- The running track for the rubber lip seal between a robot's fixed base and its turning shoulder.
- Datum: the shoulder's underside, distances downward.
- The shoulder is cast aluminium, with a spigot 176 mm across and 10.5 mm long for this part.
- The seal is for a 180 mm shaft. It sits in the base from 1.5 to 9.5 mm, its lip at about 8 mm.
- The shoulder is lowered into the seal from above, with this part already on it, and the lip must not be cut.
- A flange 174 mm across, which turns with the shoulder, stands below the spigot.
- Surface speed up to 0.31 m/s, back and forth, two shifts a day.
- Water spray and dust outside, 0 to 45 °C.
- Yearly need: 300.

A lip would wear a groove in cast aluminium, so the track is a separate ring of stainless 420. It is turned from tube, hardened through to 50 HRC, and ground inside and out.

The wall is 2 mm. The bore is 0.08 mm under the spigot, so the ring is shrunk on and needs no screws. From 20 °C down to 0 °C the aluminium shrinks about 0.04 mm more than the steel over 176 mm, which still leaves about 0.04 mm of grip.

The ring is 13 mm long, 2.5 mm longer than the spigot. That lower end is a cone of about 20°, which opens the lip as the shoulder comes down. Above it the full 180 mm diameter runs past the whole width of the seal.

Unstretched, a lip for a 180 mm shaft can be 2 mm smaller or more. A plain cone would start at 178.2 mm, so the lip would meet its sharp corner and could be cut. This corner therefore has a radius of 1 mm, which begins at about 176.8 mm, and the cone's upper corner is blended with a radius of 3 mm, which ends 0.5 mm short of the seal; both are polished.

CAD program (build123d, mm):

```python
"""Seal ring."""

from collections import namedtuple
from build123d import *

UP = (0, 0, 1)
RING_PRESS = 0.08
LEAD = 0.5  # lead-in on seats and spigots
TABLE_SEAL = (180, 200, 8)
SEAL_RING_BORE, SEAL_RING_HIGH = 176, 13
CONE_RADII = 1, 3  # on the cone's lower and upper corners, both polished, so that they don't cut the lip


def turned(profile, at=(0, 0, 0), way=UP):
    """A solid of revolution from (diameter, height) corners."""
    face = Face(Wire.make_polygon([(d / 2, 0, z) for d, z in profile]))
    return Solid.revolve(face, 360, Axis.Z).transform_shape(frame(at, way).reverse_transform)


def frame(at, way):
    """The plane at a point that looks along `way`."""
    return Plane(at, x_dir=(0, 0, 1) if way[0] and way[1] else (0, 1, 0) if way[0] else (1, 0, 0), z_dir=way)


Bore = namedtuple("Bore", "name at way d depth cored island over fit", defaults=(0, 0, 0, False))  # over: stock above the mouth


def cutters(feature):
    """What a feature takes away."""
    f = feature
    if isinstance(f, Bore):
        mouth = [(f.d, -LEAD), (f.d + 2 * LEAD, 0)] if f.fit else [(f.d, 0)]
        above = [(mouth[-1][0], f.over)] if f.over else []
        return [turned([(f.island, -f.depth), (f.d, -f.depth), *mouth, *above, (f.island, f.over)], f.at, f.way)]
    thread = [(f.d, -f.thread), (f.m, -f.thread)] if f.m else []
    return [turned([(0, -f.depth - (0 if f.flat else 0.3 * f.d)), (f.d, -f.depth), *thread, (f.m or f.d, f.over + 0.2), (0, f.over + 0.2)], p, f.way) for p in f.points]


def machine(features):
    """Cuts the features from the part that is being built."""
    for feature in features:
        add(cutters(feature), mode=Mode.SUBTRACT, clean=False)


Turning = namedtuple("Turning", "profile cuts slots", defaults=((), ()))  # profile: (diameter, height) corners, anticlockwise


def broken(profile, size=0.4):
    """The profile with a chamfer on each square outside corner. The cone's two corners are rounded afterwards."""
    out = []
    for a, b, c in zip(profile[-1:] + profile, profile, profile[1:] + profile[:1]):
        p, q, r = (Vector(d / 2, z) for d, z in (a, b, c))
        square = abs((q - p).normalized().dot((r - q).normalized())) < 0.01
        if b[0] and square and (q - p).cross(r - q).Z > 0 and min((q - p).length, (r - q).length) > 1.5 * size:
            out += [(round(2 * v.X, 3), round(v.Y, 3)) for v in (q + (p - q).normalized() * size, q + (r - q).normalized() * size)]
        else:
            out.append(b)
    return out


def seal_ring():
    """The hard, ground track of the J1 lip seal, shrunk on the shoulder. z = 0 is its lower end, which leads the lip on at 20 degrees."""
    d, bore = TABLE_SEAL[0], SEAL_RING_BORE - RING_PRESS
    return Turning([(bore, 0), (d - 1.8, 0), (d, 2.5), (d, SEAL_RING_HIGH), (bore, SEAL_RING_HIGH)])


turning = seal_ring()
edge = 0.4

with BuildPart() as part:
    with BuildSketch(Plane.XZ) as half:
        Polygon(*[(d / 2, z) for d, z in broken(turning.profile, edge)], align=None)
        for (d, z), radius in zip(turning.profile[1:3], CONE_RADII):
            fillet(half.vertices().sort_by_distance((d / 2, z, 0))[0], radius)
    revolve(axis=Axis.Z)
    machine(turning.cuts)
    for slot in turning.slots:
        with BuildSketch(Plane.YZ.offset(slot.floor)):
            with Locations((0, (slot.low + slot.high) / 2)):
                if slot.wide:
                    SlotOverall(slot.high - slot.low, slot.wide, rotation=90)
                else:
                    Rectangle(20, slot.high - slot.low)
        extrude(amount=10, mode=Mode.SUBTRACT)

result = part.part
```
